- Joins the two side walls of a slope mower's welded frame at the front and carries a rubber skirt and a protective cage.
- Heights are from the ground, widths from the machine's centre plane.
- Side walls: outer faces at 294 mm each side, from 170 to 276 mm high, 1.9 mm sheet with flanges turned inward. They butt against this wall's back.
- Skirt: five M5 screws at 0, ±129 and ±258 mm, height 183 mm.
- Cage: M8 screws at ±282 mm, heights 193 and 243 mm.
- All screws go in from the front, with no hand behind.
- Moving lift arms come to 29 mm behind the front face. On the right a lift crank with its tie bar comes to 19 mm, between 185 and 210 mm high.
- In a skid turn it passes 235 N, directed along the machine, from one side wall to the other.
- Outdoors, wet, with engine vibration. 300 a year.

The 235 N bends this wall backwards and forwards, where it has only its flanges for depth. I fold a channel 106 mm high with a 22 mm top flange and a 13 mm lower one; both stay clear of the lift arms, and the crank swings between their heights.

In 1.9 mm sheet its section modulus in that direction is about 310 mm³. At 260 mm from the centre the moment is 61 N m, so the stress is about 200 MPa. Mild steel would leave little margin, hence S355. The top flange widens into the corner with a 12 mm radius, so that the frame has no sharp notch there.

The blank is laser-cut and folded. The flanges are mitred to meet those of the side walls. The web stops 1 mm short of the side walls' outer faces, which leaves a step for the corner weld. The holes take M8 weld nuts (10.5 mm) and M5 clinch nuts (6.4 mm), so every screw can be driven from the front alone.

The part in CadQuery (millimetres):

```python
"""Front wall."""

import math

import cadquery as cq

T_WALL = 1.9
CLINCH_HOLE = {4: 5.4, 5: 6.4, 6: 8.7}
WELD_NUT_HOLE = {6: 8, 8: 10.5}  # DIN 929: it takes the nut's centring collar
SIDES = (-1, 1)
FRAME_X = 294
FRAME_LOW = 170
FRAME_TOP = 276
TOP_FLANGE, FLANGE_BLEND = 22, 12
LOW_FLANGE = 13
END_WALL_HALF = FRAME_X - 1
MITRE_GAP = 0.15
STRIP_Z = 183
END_SCREWS = [129 * k for k in range(-2, 3)]
ANGLE_Z = 218
CAGE_BOLT_X, CAGE_BOLT_PITCH = 282, 50


def circles(plane, points, d):
    """Cutters for holes of one diameter through a sheet on a plane."""
    return cq.Workplane(plane).pushPoints(points).circle(d / 2).extrude(T_WALL, both=True)


def make_channel(web_half):
    """A folded channel along x, open toward +y, with an inside bend radius of T_WALL."""
    knee = 2 * T_WALL
    return (
        cq.Workplane("YZ")
        .moveTo(TOP_FLANGE, FRAME_TOP)
        .lineTo(knee, FRAME_TOP)
        .tangentArcPoint((0, FRAME_TOP - knee), relative=False)
        .lineTo(0, FRAME_LOW + knee)
        .tangentArcPoint((knee, FRAME_LOW), relative=False)
        .lineTo(LOW_FLANGE, FRAME_LOW)
        .lineTo(LOW_FLANGE, FRAME_LOW + T_WALL)
        .lineTo(knee, FRAME_LOW + T_WALL)
        .tangentArcPoint((T_WALL, FRAME_LOW + knee), relative=False)
        .lineTo(T_WALL, FRAME_TOP - knee)
        .tangentArcPoint((knee, FRAME_TOP - T_WALL), relative=False)
        .lineTo(TOP_FLANGE, FRAME_TOP - T_WALL)
        .close()
        .extrude(web_half, both=True)
    )


def make_wall(outer_half, web_half):
    """A channel along x, open toward +y, with mitred flanges."""
    knee = 2 * T_WALL
    mitre, blend = outer_half - MITRE_GAP, (outer_half - TOP_FLANGE - FLANGE_BLEND, TOP_FLANGE + FLANGE_BLEND)

    def on_blend(angle):
        a = math.radians(angle)
        return (blend[0] + FLANGE_BLEND * math.cos(a), blend[1] + FLANGE_BLEND * math.sin(a))

    tip = (
        cq.Workplane("XY", origin=(0, 0, FRAME_TOP))
        .moveTo(blend[0], TOP_FLANGE)
        .lineTo(outer_half - TOP_FLANGE, TOP_FLANGE)
        .lineTo(*on_blend(-45))
        .threePointArc(on_blend(-67.5), (blend[0], TOP_FLANGE))
        .close()
        .extrude(-T_WALL)
    )
    wall = make_channel(web_half).union(tip).union(tip.mirror("YZ"))

    corner = [(mitre - knee, -1), (outer_half, -1), (outer_half, 30), (mitre - 30, 30), (mitre - knee, knee)]
    for z in (FRAME_LOW, FRAME_TOP):
        notch = (
            cq.Workplane("XY", origin=(0, 0, z))
            .polyline(corner)
            .close()
            .extrude(knee + T_WALL, both=True)
        )
        wall = wall.cut(notch).cut(notch.mirror("YZ"))
    return wall


screws = [(x, STRIP_Z) for x in END_SCREWS]
cage_bolts = [(side * CAGE_BOLT_X, ANGLE_Z + k * CAGE_BOLT_PITCH / 2) for side in SIDES for k in SIDES]

result = (
    make_wall(FRAME_X, END_WALL_HALF)
    .cut(circles("XZ", screws, CLINCH_HOLE[5]))
    .cut(circles("XZ", cage_bolts, WELD_NUT_HOLE[8]))
)
```
